When a lifting arm reaches either end of its travel, a cup on an M20 rod lands on this block, and with the air off the block bears the whole arm: 24 kN. The rod runs vertically through the datum point and leans up to 6° forward between the ends of travel, steered by a round guide of 31.8 mm diameter that turns in the block about a horizontal cross axis through the same point. The cups are 50 mm across and can be set anywhere along the rod. The block is welded to a steel face 47 mm behind the datum, the 8 mm lip of a folded S235 cheek. The lip is flat over only 30 mm of the block's width, from 23 mm on the far side of the datum to 7 mm on the bracket's side, where it bends away. A 10 mm side bracket, 80 mm high and centred on the datum's height, is welded against the block's flank, 25 mm to one side, and to the cheek's web. It works indoors, and 150 are needed a year.

A length of 50 mm square S355 bar does this with one saw setting and two drilled holes. Its width matches the cups, so their whole rim finds steel.

The cups also need room beside the block. At its full 80 mm the side bracket stands 15 mm proud of the block's top and underside, 25 mm from the rod, which is just the cups' radius, and the guide's 0.5 mm of end play lets them catch on its edge. The bracket's designer is therefore asked to cut its front 50 mm to 40 mm high before the frame is welded, 5 mm short of both faces, with its welds there on the block's flank. Behind that the bracket keeps its full height, 7 mm clear of the cups.

The load acts 47 mm from the welded face. Even without help from the bracket, 24 kN bends the full section there at about 54 MPa. The lip behind it is weaker and does need the bracket: alone, it would be pulled with 22.6 kN at the block's edge, 29 mm from the middle of the cheek's web, and even if 100 mm of its height shared that, it would see about 610 MPa. The block runs 30 mm beyond the rod, 5 mm more than the cup's radius, which makes it 77 mm long.

The cross bore is 32 mm and gives the guide 0.2 mm of play. It leaves 9 mm of steel above and below. The rod's hole is 26 mm: at 6° of lean the rod needs about 12.7 mm of radius at the block's faces, and it has 13. The block is painted with the frame it is welded to, with the cross bore masked: a coat of 0.08 mm on its wall would take 0.16 mm of the guide's play.

The model, in CadQuery:

```python
"""Stop anvil."""

from math import asin, cos, degrees, radians
import cadquery as cq

LINK = 1400
PIN_X = -25
LIFT_STROKE = 1500
SWING = degrees(asin(LIFT_STROKE / 2 / LINK))
CHEEK_Y = 155
CHEEK_T = 8
CHEEK_BEND = 10
CHEEK_FRONT = 62
CHEEK_CORNER = CHEEK_BEND + CHEEK_T
STOP_ARM = 180
STOP_Y = 130
STOP_X = PIN_X + STOP_ARM * cos(radians(SWING))  # the rod stands square on the anvil at both ends of the lift
ANVIL_W, ANVIL_H, ANVIL_OUT, ANVIL_HOLE = 50, 50, 30, 26
GUIDE_D = 32

anvil_back = CHEEK_FRONT + CHEEK_CORNER - STOP_X

anvil = (
    cq.Workplane("XY", origin=(anvil_back, 0, 0))
    .box(ANVIL_OUT - anvil_back, ANVIL_W, ANVIL_H, centered=(False, True, True))
    .faces(">Z")
    .workplane(origin=(0, STOP_Y - CHEEK_Y + ANVIL_W / 2, 0))
    .hole(ANVIL_HOLE)
    .faces(">Y")
    .workplane(origin=(0, 0, 0))
    .hole(GUIDE_D)
)

result = anvil
```
